The backup battery of a window-cleaning robot lies loose in a nest on the chassis floor. Closing the shell has to hold it down without rattle or damage; this part goes between them.

- Battery: a sleeved pack of four cells, 85 g, 52 mm along x and 58 mm along y. The two upper edges at the ends of y are rounded by 6 mm.
- Shell: three parallel ribs, each 22 mm long in x and 1.2 mm wide, 14 mm apart in y. Their middle lies 8 mm toward +x from the battery's middle. They stop 2.8 mm above the battery.
- The robot works at any slope and gets knocked.
- Battery height varies from pack to pack.
- 20,000 a year.

Narrow ribs on a soft sleeve need something that spreads their pressure and takes up the pack's variation in height. Foam does both, and a plain block can be die-cut from sheet and glued to the battery.

It is 4 mm thick in a gap of 2.8 mm, so the ribs squeeze it by 1.2 mm, or 30%. A pack that is 0.5 mm low still squeezes it by 0.7 mm and is held. At 1 mm low only 0.2 mm is left, or 5%, which the foam sheet's own tolerance in thickness can use up, and the pack may rattle. So the packs must be bought with a height no more than 0.5 mm under nominal.

The pad measures 26 × 44 mm. That covers the ribs with 2 mm to spare at their ends and about 7 mm beyond the outer two, so it need not be placed exactly. The 44 mm also stays within the battery's flat top, which is 58 − 2 × 6 = 46 mm long, so the glue holds over the whole face. The corners have a 3 mm radius.

The part in build123d (millimetres):

```python
"""Battery pad. The origin is the middle of its glued underside, 8 mm toward +x from the middle of the battery's top."""

from build123d import *

FINE_DRAFT = 0.6
BATTERY_PAD = (26, 44, 4)


def level(z):
    return Plane.XY.offset(z)


def drafted(outline, plane, depth, mode=Mode.ADD, draft=FINE_DRAFT):
    """An outline, laid on the plane and extruded to either side, narrowing as it goes."""
    with BuildPart(mode=Mode.PRIVATE) as tool:
        extrude(outline, abs(depth), taper=draft)
    add(plane * (tool.part if depth > 0 else tool.part.mirror(Plane.XY)), mode=mode)


def block(w, l, root, tip, r=0, mode=Mode.ADD, draft=FINE_DRAFT):
    """A drafted rib, pad or pocket along z: w by l at its root."""
    with BuildSketch() as outline:
        RectangleRounded(w, l, r) if r else Rectangle(w, l)
    drafted(outline.sketch, level(root), tip - root, mode, draft)


with BuildPart() as pad:
    block(*BATTERY_PAD[:2], 0, BATTERY_PAD[2], 3, draft=0)

result = pad.part
```
